Design the long top member on the outer side of a welded steel stand that carries a 3 m linear axis.

Positions are from the middle of its length:

- Five legs of 30 mm square tube, 355 mm long, end under it at 0, ±750 and ±1,500 mm, 40 mm below the stand's top face.
- Three cross ties, 30 wide and 40 high, butt against its inner side at 0 and ±750.
- Two more ties of that section, mitred at 45 degrees, close the frame at ±1,500. Each has two 8 mm holes on top, which the axis covers, and two open 16 mm holes in its underside. The frame measures 3,030 mm over their outer faces.
- A cross tie brings up to 540 N down beside a leg. The axis pushes this rail with up to 565 N lengthwise when its drive accelerates.
- Crumbs must not collect inside. Eighty are needed each year.

Vertical load arrives beside the legs, so the rail mainly keeps five legs in line. Shared among them, 565 N is 113 N a leg. Over 355 mm of free leg, held at both ends, that makes a moment of 113 x 0.355 / 2 = 20 N m. A 30 x 40 x 2 tube on edge sees about 7 MPa from it.

The section matches the ties and the legs' width, so all faces lie flush and can be welded from outside. S235 tube welds well and comes in that size.

Both ends are mitred at 45 degrees, with the 3,030 mm side outward. The corner joints then leave no open end, and no plugs are needed against crumbs: the rail opens only into the end ties, whose upper holes are covered and whose open ones face the floor. There are no holes: everything that meets this rail is welded, so it is made in two saw cuts.

CAD program (build123d, mm):

```python
"""Outer rail."""

from build123d import *

LEG_PITCH = 750
LEG_PAIRS = 5
TUBE_WALL = 2
RAIL_W = 30
RAIL_H = 40
LEG = 30
STAND_L = (LEG_PAIRS - 1) * LEG_PITCH + LEG
PITCH = {3: 0.5, 4: 0.7, 5: 0.8, 6: 1, 12: 1.75, 16: 1.5}  # M16 is a fine thread
BOTH = (-1, 1)
FROM_TOP = (Align.CENTER, Align.CENTER, Align.MAX)


def drilled_depth(row):
    return row.depth + 3 * PITCH[row.d]


def drill(*rows):
    """Cuts rows of holes in the part that is being built."""
    for row in rows:
        with Locations(*[Location(Plane(spot, z_dir=-row.along)) for spot in row.spots]):
            Cylinder(row.d / 2, row.depth, align=FROM_TOP, mode=Mode.SUBTRACT)
            if row.tap and row.blind:
                Cylinder((row.d - PITCH[row.d]) / 2, drilled_depth(row), align=FROM_TOP, mode=Mode.SUBTRACT)
            if row.sink:
                Cone(row.d / 2, row.sink / 2, (row.sink - row.d) / 2, align=FROM_TOP, mode=Mode.SUBTRACT)


def tube_section(w, h, wall=TUBE_WALL):
    with BuildSketch(Plane.YZ) as section:
        RectangleRounded(w, h, 2 * wall)
        RectangleRounded(w - 2 * wall, h - 2 * wall, wall, mode=Mode.SUBTRACT)
    return section.sketch


w = RAIL_W
h = RAIL_H
length = STAND_L
holes = ()
mitred = True
wall = TUBE_WALL

with BuildPart() as part:
    extrude(tube_section(w, h, wall), length / 2, both=True)
    for end in BOTH if mitred else ():
        split(bisect_by=Plane((end * (length - w) / 2, 0, 0), z_dir=(-end, 1, 0)))
    drill(*holes)

result = part.part
```
